- Carries a rack pinion at one end of a travelling bridge and takes its torque from a cross shaft.
- Datum: z = 0 at the inboard end of the bearing housing's bore, with z running outboard.
- Bearings: two 6002 (15 x 32 x 9), one from z 0, the other just short of a lip at z 64. Allow 0.2 mm of end float. Their inner rings are 20.4 mm across outside.
- Openings at both ends of the housing: 25 mm.
- Pinion: bore 15 mm, from z 71.5 to 106.5, teeth centred at z 81.5. Its key is 5 x 5 x 28, centred at z 89.5.
- Clamp coupling: bore 15 mm, from z -58 to -8. The other shaft ends at z -34.
- Peak load: 850 N along the rack at 30 mm radius, plus 309 N pushing the gears apart.
- Damp air, some spray. 12 a year.

The shaft is turned from 303 stainless, which stands the damp and cuts freely. Seats and ends are then ground.

A 19 mm collar, 45.8 mm long, sets the bearings apart and leaves the 0.2 mm float. It stays under the 20.4 mm inner rings, so it touches nothing that stands still. The seats are 15.01 mm for a light press fit. Both ends are 14.98 mm, so bearings, pinion and coupling slide over them. The coupling grips 24 mm.

The pinion overhangs the outer bearing's centre by 22 mm. The resultant of 905 N bends the shaft there with 20 N m, or 61 MPa. The torque is 25.5 N m. At the keyway, counting only a 12 mm core, that gives 75 MPa in shear, equal to 130 MPa in tension and below yield.

The keyway is 3 mm deep with round ends and stops 3 mm short of the shaft's end, so the key can't slide out.

The model, in build123d:

```python
"""Pinion shaft."""

from functools import cache
from build123d import *

UP = (0, 0, 1)
RIGHT = (1, 0, 0)
LEAD_IN = 0.5
JOURNAL_FIT = 0.01
SLIP_FIT = -0.02
KEY_W = 5
KEY_L = 28
KEY_DEEP = 3
GRID = 50
FRAME_IN = 1615
X_RAIL_X = FRAME_IN + GRID / 2
X_BED = (-40, 30)
X_RACK_W = 20
X_RACK_X = X_RAIL_X + X_BED[0] - X_RACK_W / 2
SHAFT_D = 15
HOUSING_X = 1507
HOUSING_L = 70
HOUSING_LIP = 6
SHAFT_BEARING = (15, 32, 9)
END_FLOAT = 0.2
PINION_HUB = 15
KEY_Z = 18
X_PINION_INSET = 1.5  # from the rack's outer face, so that the teeth run clear of the rail's bed
COUPLING_XS = (110, 1474)
SHAFT_GAP = 1
BRIGHT = "stainless steel"
PIECES = {}


def made(title, material, finish, **more):
    """Lists a piece that the shop makes."""
    return listed(title, dict(folder=title.lower().replace(" ", "_"), material=material, finish=finish, **more))


def listed(title, entry):
    def mark(make):
        PIECES[title] = entry
        make = cache(make)
        make.title = title
        return make
    return mark


def rods(d, starts, way, length, mode=Mode.ADD):
    with Locations(*[Plane(p, z_dir=way) for p in starts]):
        Cylinder(d / 2, length, align=(Align.CENTER, Align.CENTER, Align.MIN), mode=mode)


def turned(points, mode=Mode.ADD):
    """A body of revolution about z, from (diameter, z) points."""
    with BuildSketch(Plane.XZ) as half:
        Polygon(*[(d / 2, z) for d, z in points], align=None)
    revolve(half.sketch, Axis.Z, mode=mode)


def key_slot(floor, z, high, mode=Mode.SUBTRACT):
    """A parallel key's outline along z, from x = floor outward."""
    with BuildSketch(Plane((floor, 0, z), x_dir=UP, z_dir=RIGHT)) as outline:
        SlotOverall(KEY_L, KEY_W)
    extrude(outline.sketch, high, mode=mode)


HOUSING_BORE = HOUSING_L - HOUSING_LIP
PINION_SHAFT = (COUPLING_XS[1] + SHAFT_GAP - HOUSING_X, SHAFT_BEARING[2], HOUSING_BORE - SHAFT_BEARING[2] - END_FLOAT, X_RACK_X + X_RACK_W / 2 - X_PINION_INSET + PINION_HUB - HOUSING_X)
SHAFT_END_D = SHAFT_D + SLIP_FIT
SHAFT_SEAT_D = SHAFT_D + JOURNAL_FIT
SHAFT_SEAT_L = SHAFT_BEARING[2] + 1
SHOULDER_D = 19
X_PINION_Z = PINION_SHAFT[3] - PINION_HUB - X_RACK_W


@made("Pinion shaft", "stainless steel 303", BRIGHT)
def make_pinion_shaft():
    first, left, right, last = PINION_SHAFT
    with BuildPart() as shaft:
        turned([(0, first), (SHAFT_D - 2 * LEAD_IN, first), (SHAFT_END_D, first + LEAD_IN), (SHAFT_END_D, last - LEAD_IN), (SHAFT_D - 2 * LEAD_IN, last), (0, last)])
        rods(SHAFT_SEAT_D, [(0, 0, left - SHAFT_SEAT_L)], UP, right - left + 2 * SHAFT_SEAT_L)
        rods(SHOULDER_D, [(0, 0, left)], UP, right - left)
        key_slot(SHAFT_D / 2 - KEY_DEEP, X_PINION_Z + KEY_Z, KEY_W)
    return shaft.part


result = make_pinion_shaft()
```
